- Last link of a robot arm: it tilts in a fork and carries the tool's gear. Datum: where tilt axis z and tool axis x cross.
- Fork: 64 mm free behind z; fixed bosses at z −33 and 34.5. Tilt 115° each way.
- Tilt gear: turning output 46 mm across, face at z −22, eight M4 threads on 30 mm, 3 mm dowel at radius 15. Its fixed 70 mm case reaches z −25.
- Opposite: a trunnion with 40 mm pilot, seated at z 33, six M4 on 49 mm.
- Shaft along z: tail bearing 16 × 5, from z −21.
- Shaft along x: bearings 26 × 8, from x 24 and 63.5.
- Mitre gears, 21.4 mm across, join both shafts; they need greasing.
- Tool gear: 44 mm spigot from x 75, 55 mm square flange at x 89, four M4 on 58 mm.
- Load: 50 N m about z. 150 a year.

Every gram here is carried by three axes, so the hand is aluminium. 7075 holds the many M4 threads well. Two shafts must cross at right angles in it, so I mill one solid piece instead of joining two.

The hub is a drum of 41 mm radius, from z −30 to 30, with a 66 mm boss up to 33, and slides in between the fork's bosses. A 40 mm bore from the trunnion's side leaves a 6 mm web. Eight screws pass through that web into the tilt gear. At about 4 kN each and a friction of 0.15 they hold 8 × 4000 × 0.15 × 0.015 = 72 N m, above the 50. A 74 mm recess clears the gear's fixed case.

The neck is 54 mm round. The tool gear's screws lie at 29 mm radius, outside it, so the neck ends in a 55 mm square block with chamfered corners. One 26 mm bore takes both neck bearings, with a 22.5 mm way beyond it for the mitre gear.

Two M10 ports in the back let grease in and air out. The piece is anodised.

CAD program (build123d, mm):

```python
"""Hand."""

import math
from typing import NamedTuple
from build123d import *

PRESS = 0.04  # half of it comes off the hole for the pressed dowel
SEATED = 0.01  # off the bore that holds the tail bearing's outer ring
LEAD = 0.5  # lead-in chamfers
PITCH = {3: 0.5, 4: 0.7, 5: 0.8, 6: 1, 8: 1.25, 10: 1.5}
CLEAR = {4: 4.5, 5: 5.5, 6: 6.6, 8: 9, 10: 11}


def polar(r, angle, at=(0, 0)):
    return at[0] + r * math.cos(math.radians(angle)), at[1] + r * math.sin(math.radians(angle))


def circle_of(pcd, count, start=0, at=(0, 0)):
    """Evenly spaced places on a bolt circle."""
    return [polar(pcd / 2, start + 360 * k / count, at) for k in range(count)]


def level(spots, z):
    return [(x, y, z) for x, y in spots]


MARK_DEPTH = 1  # of the V mark on the -z side; in line with one on the fork and one on the tool flange, it zeroes both axes
WAVE_DOWEL = (3, 10)
WAVE_FACE = -22
WAVE_NOSE = -25
WAVE_OUTPUT = 46
WAVE_OUT_PCD = 30
HUB_R, HUB_HALF, HUB_BORE, HUB_WEB, HUB_TOP, HUB_BOSS = 41, 30, 40, -16, 33, 66
TRUNNION_PCD = 49
NECK_D, NECK_START, BLOCK, BLOCK_CHAMFER, BLOCK_X, BLOCK_BLEND = 54, 45, 55, 7, (77, 89), 3
ROLL_SPIGOT = 44
ROLL_BACK = 75
ROLL_PCD = 58
WAVE_DOWEL_AT = (WAVE_OUT_PCD / 2, 0)
HAND_PORTS = [(5 - HUB_R, 0, z) for z in (-8, 14)]  # grease in and out
BEARINGS = {"608": (8, 22, 7, 12.5), "625": (5, 16, 5, 8.5), "688": (8, 16, 5, 10.6), "6000": (10, 26, 8, 15.1), "6003": (17, 35, 10, 22.8), "6005": (25, 47, 12, 32), "6812": (60, 78, 10, 66.3)}  # bore, outside, width, inner ring
NECK_BEARINGS = (24, 63.5)
WAYS = {"+X": (1, 0, 0), "-X": (-1, 0, 0), "+Y": (0, 1, 0), "-Y": (0, -1, 0), "+Z": (0, 0, 1), "-Z": (0, 0, -1)}
POINT = 140  # drill point


class Holes(NamedTuple):
    """A set of like round features, cut from the side `up`; depths count from the spots."""
    name: str
    kind: str  # drill, tap, ream, counterbore, countersink, pocket, seat or lead-in
    up: str | tuple
    spots: list
    d: float
    depth: float
    through: bool = False
    above: float = 0  # metal above the spots that goes too
    lead: float = 0
    fine: float = 0  # pitch, if not coarse

    @property
    def pitch(self):
        return self.fine or PITCH[self.d]

    @property
    def drill(self):
        if self.kind == "ream":
            return round(self.d - (0.5 if self.d > 13 else 0.2), 1)
        return round(self.d - self.pitch + 0.01, 1) if self.kind == "tap" else self.d

    @property
    def drilled(self):
        """Depth of the drill's full diameter."""
        if self.through or self.kind not in ("tap", "ream"):
            return self.depth
        return self.depth + (3 * self.pitch if self.kind == "tap" else 1)


def revolved(outline):
    """A solid of revolution about z, from (diameter, z) corners."""
    with BuildPart(mode=Mode.PRIVATE) as solid:
        with BuildSketch(Plane.XZ):
            Polygon(*[(d / 2, z) for d, z in outline], align=None)
        revolve(axis=Axis.Z)
    return solid.part


def hole_shape(h):
    top = h.above + 0.01
    if h.kind == "countersink":
        return revolved([(0, top), (h.d, top), (h.d, 0), (0, -h.d / 2)])
    mouth = [(h.d + 2 * h.lead, top), (h.d + 2 * h.lead, 0), (h.d, -h.lead)] if h.lead else [(h.d, top)]
    if h.through or h.kind in ("counterbore", "pocket", "seat"):
        return revolved([(0, top), *mouth, (h.d, -h.depth), (0, -h.depth)])
    core = [(h.drill, -h.depth), (h.drill, -h.drilled)] if h.drilled > h.depth else []
    return revolved([(0, top), *mouth, (h.d, -h.depth), *core, (0, -h.drilled - h.drill / 2 / math.tan(math.radians(POINT / 2)))])


def machine(sets):
    """Cuts sets of holes from the part that is being built."""
    for h in sets:
        with Locations(*[Plane(spot, z_dir=WAYS.get(h.up, h.up)).location for spot in h.spots]):
            add(hole_shape(h), mode=Mode.SUBTRACT)


def disc(d, z0, z1, spots=((0, 0),), mode=Mode.ADD):
    """Cylinders along z in the part that is being built."""
    with Locations(*level(spots, (z0 + z1) / 2)):
        Cylinder(d / 2, abs(z1 - z0), mode=mode)


def block(x, y, z, mode=Mode.ADD):
    with Locations((sum(x) / 2, sum(y) / 2, sum(z) / 2)):
        Box(*[abs(b - a) for a, b in (x, y, z)], mode=mode)


def grease_port(up, spots, face, above, depth, way):
    """The face and thread for a plug, and the way from there into the gear room."""
    return (Holes("grease plug face", "pocket", up, spots, face, 0, above=above), Holes("grease plug", "tap", up, spots, 10, depth, fine=1),
            Holes("grease way", "drill", up, spots, 6, way, True))


def far_mark(start, end, z):
    """Cuts a V mark along x into a face that looks to -z."""
    with BuildSketch(Plane.YZ.offset(start), mode=Mode.PRIVATE) as vee:
        Polygon((0, z + MARK_DEPTH), (-2 * MARK_DEPTH, z - MARK_DEPTH), (2 * MARK_DEPTH, z - MARK_DEPTH), align=None)
    extrude(vee.sketch, end - start, dir=(1, 0, 0), mode=Mode.SUBTRACT)
    add(Pos(start, 0, z) * revolved([(0, MARK_DEPTH), (4 * MARK_DEPTH, -MARK_DEPTH), (0, -MARK_DEPTH)]), mode=Mode.SUBTRACT)


def along_x(outline):
    """A solid of revolution about x, from (x, radius) corners; its seam lies at -z."""
    return Rot(0, 90, 0) * revolved([(0, outline[0][0]), *[(2 * r, x) for x, r in outline], (0, outline[-1][0])])


HAND_BLEND, HAND_RECESS, NECK_BORE = 10, 74, 22.5
HAND_MARK = (BLOCK_X[0] + 2, BLOCK_X[1] + 2, -BLOCK / 2)
WAVE_OUT_SPOTS, TRUNNION_SPOTS, ROLL_SPOTS = circle_of(WAVE_OUT_PCD, 8, 22.5), circle_of(TRUNNION_PCD, 6, 30), circle_of(ROLL_PCD, 4, 45)
HAND_HOLES = [
    Holes("trunnion seat", "seat", "+Z", [(0, 0, HUB_TOP)], HUB_BORE, HUB_TOP - HUB_WEB, lead=LEAD),
    Holes("bearing seat", "seat", "+Z", [(0, 0, HUB_WEB)], BEARINGS["625"][1] - SEATED, BEARINGS["625"][2], lead=0.3),
    Holes("trunnion screws", "tap", "+Z", level(TRUNNION_SPOTS, HUB_TOP), 4, 10),
    Holes("way for the gear's nose", "pocket", "-Z", [(0, 0, -HUB_HALF)], HAND_RECESS, HUB_HALF + WAVE_NOSE + 1),
    Holes("gear seat", "seat", "-Z", [(0, 0, WAVE_NOSE + 1)], WAVE_OUTPUT, WAVE_FACE - WAVE_NOSE - 1, lead=LEAD),
    Holes("shaft clearance", "drill", "-Z", [(0, 0, WAVE_FACE)], 14, HUB_WEB - WAVE_FACE, True),
    Holes("gear screws", "drill", "-Z", level(WAVE_OUT_SPOTS, WAVE_FACE), CLEAR[4], HUB_WEB - WAVE_FACE, True),
    Holes("gear dowel", "ream", "-Z", level([WAVE_DOWEL_AT], WAVE_FACE), WAVE_DOWEL[0] - PRESS / 2, HUB_WEB - WAVE_FACE, True),
    *grease_port("-X", HAND_PORTS, 16, 6, 10, HUB_R - HUB_BORE / 2 - 4),
    Holes("way for the mitre gear", "drill", "+X", [(BLOCK_X[1], 0, 0)], NECK_BORE, BLOCK_X[1] - 15, True),
    Holes("roll gear seat", "seat", "+X", [(BLOCK_X[1], 0, 0)], ROLL_SPIGOT, BLOCK_X[1] - ROLL_BACK + 0.2, lead=LEAD),
    Holes("bearing seats", "seat", "+X", [(ROLL_BACK - 0.2, 0, 0)], BEARINGS["6000"][1], ROLL_BACK - 0.2 - NECK_BEARINGS[0], lead=LEAD),
    Holes("roll gear screws", "tap", "+X", [(BLOCK_X[1], y, z) for y, z in ROLL_SPOTS], 4, 8.6),
]


def block_outline():
    """The square of the hand's end and of the roll gear's flange."""
    with BuildSketch(mode=Mode.PRIVATE) as outline:
        Rectangle(BLOCK, BLOCK)
        chamfer(outline.vertices(), BLOCK_CHAMFER)
    return outline.sketch


def hub_outline():
    with BuildSketch(mode=Mode.PRIVATE) as outline:
        Circle(HUB_R)
        Rectangle(BLOCK_X[1], BLOCK, align=(Align.MIN, Align.CENTER))
        fillet(outline.vertices().filter_by_position(Axis.X, 1, HUB_R), HAND_BLEND)
    return outline.sketch


with BuildPart() as neck:
    add(along_x([(NECK_START, NECK_D / 2), (BLOCK_X[0], NECK_D / 2), (BLOCK_X[0], HUB_R), (BLOCK_X[1], HUB_R)]))
    fillet(neck.edges().filter_by(GeomType.CIRCLE).group_by(SortBy.RADIUS)[0].sort_by(Axis.X)[-1], BLOCK_BLEND)
    extrude(Plane.YZ * block_outline(), BLOCK_X[1], mode=Mode.INTERSECT)
with BuildPart() as hand:
    extrude(Pos(0, 0, -HUB_HALF) * hub_outline(), 2 * HUB_HALF)
    disc(HUB_BOSS, HUB_HALF, HUB_TOP)
    block((NECK_START, BLOCK_X[1]), (-HUB_R, HUB_R), (-HUB_R, HUB_R), Mode.SUBTRACT)
    add(neck.part)
    machine(HAND_HOLES)
    far_mark(*HAND_MARK)

result = hand.part
```
